The lumbar cover of a wearable arm support is a cloth panel with an upright seam on each side. This trim is sewn on top of that seam.

- The seam runs straight up the cover, 105 mm from its middle measured along the cloth.
- At that place the cover reaches from about y = 6 to y = 219 mm. A binding takes up to 8 mm of height at each end, and the trim must not run under it.
- The cover curves round the wearer there, about an upright axis, with a radius of about 102 mm.
- It carries no load, but rubs against seats and walls and is washed with the cover.
- 2,000 a year, two per product.

A trim that only covers a seam needs to be flexible, washable and narrow. I use a fabric strip 0.5 mm thick and 3 mm wide, cut to length with a laser; a plain rectangle needs no tool.

It runs from y = 17 to y = 207 mm, so it is 190 mm long and stops short of the binding at both ends. That keeps the binding from having to climb over an extra layer.

The cover's curve has an upright axis, and the strip lies along it. Across 3 mm, a radius of 102 mm rises by only 0.01 mm, so the strip is cut and sewn flat, with no shaping. The same piece serves left and right.

The model, in CadQuery:

```python
"""Lumbar seam: the flat trim strip.

x = 0 is the strip's own middle, which lies 105 mm from the cover's middle; y is as on the cover, and z = 0 is the side that lies on the cover.
"""

import cadquery as cq

LUMBAR_COVER_T = 0.5
LUMBAR_SEAM = (105, 3, 17, 207)  # the trim: its distance from the cover's middle, its width, and the y of its two ends

_, width, y0, y1 = LUMBAR_SEAM

result = (
    cq.Workplane("XY")
    .center(0, (y0 + y1) / 2)
    .rect(width, y1 - y0)
    .extrude(LUMBAR_COVER_T)
)
```
